The moving end of a cable chain rides on a bracket that stands on a robot's carriage. This part is the bracket's top, on which the chain's last link lies.

Measured from the midpoint between the chain's two screws, with y along the rail toward the chain's loop:

- Chain link: 204 mm wide in x, 175 mm long, centred on the datum. Two M6 screws at x = ±70 come from above, through 8 mm of link.
- The next link hinges at y = 87.5 and must not rest on an edge short of that hinge.
- Bracket cheeks: two upright 8 mm plates below, mid-planes at y = −28 and −262, top edges from x = −244 to 105.
- Load: 200 N down, 300 N along the rail.
- Hands and cables touch the edges.

Make 100 a year.

A flat plate is enough: the cheeks below carry the weight, and this piece has to spread the link over them and tie their tops together, since the pull along the rail bends them flatwise. It is laser cut from S235, which welds to the cheeks.

The plate measures 360 × 365 mm. On three sides it stands 4 to 6 mm past the cheeks, a ledge for the weld. Toward the loop it runs on to y = 95, so the whole last link is supported and the hinge lies 7.5 mm inside the edge.

That leaves 119 mm overhanging the nearer cheek. With all 200 N at the tip, the 300 N pulling at the hinge, 44 mm above the middle of the plate's thickness, and only the link's width counted, 8 mm plate sees (200 × 119 + 300 × 44) / 2,176 = 17 MPa. The thickness really serves the two M6 holes, which are tapped through and get eight turns without loose nuts underneath. The corners are rounded to 6 mm and the cut edges deburred for the sake of hands and cable jackets.

The part in CadQuery (millimetres):

```python
"""Tow shelf. The midpoint between the chain's two screws lies at x = 680, y = 170; the link lies on the top face, z = 8."""

import cadquery as cq

TROUGH_X = 680
TROUGH_START = -4900
TROUGH_STAND_Y = 870
TROUGH_WIDTH = 1050
STANDS = (3, 0, 1, 5, 6)  # the lengths of trough that have one; the first holds the chain's fixed end
STAND_Y = [TROUGH_START + TROUGH_WIDTH * k + TROUGH_STAND_Y for k in STANDS]
CHAIN_PITCH = 175
CHAIN_TURNS = [0] * 13 + [36] * 5 + [0] * 6
HALF_LINK = cq.Location((0, CHAIN_PITCH / 2, 0))
chain_end = cq.Location()
for turn in CHAIN_TURNS[1:]:
    chain_end = chain_end * HALF_LINK * cq.Location((0, 0, 0), (1, 0, 0), turn) * HALF_LINK
TOW_Y = STAND_Y[0] + chain_end.toTuple()[0][1]
TOW_T = 8
TOW_SHELF_X = (430, 790)
TOW_SHELF_Y = (-100, 265)
CHAIN_BOLT_M = 6
CHAIN_BOLT_POINTS = [(-70, 0), (70, 0)]

holes = (
    cq.Workplane("XY", origin=(TROUGH_X, TOW_Y, 0))
    .pushPoints(CHAIN_BOLT_POINTS)
    .circle(CHAIN_BOLT_M / 2)
    .extrude(TOW_T)
)

result = (
    cq.Workplane("XY", origin=(TOW_SHELF_X[0], TOW_SHELF_Y[0], 0))
    .box(TOW_SHELF_X[1] - TOW_SHELF_X[0], TOW_SHELF_Y[1] - TOW_SHELF_Y[0], TOW_T, centered=False)
    .edges("|Z")
    .fillet(6)
    .cut(holes)
)
```
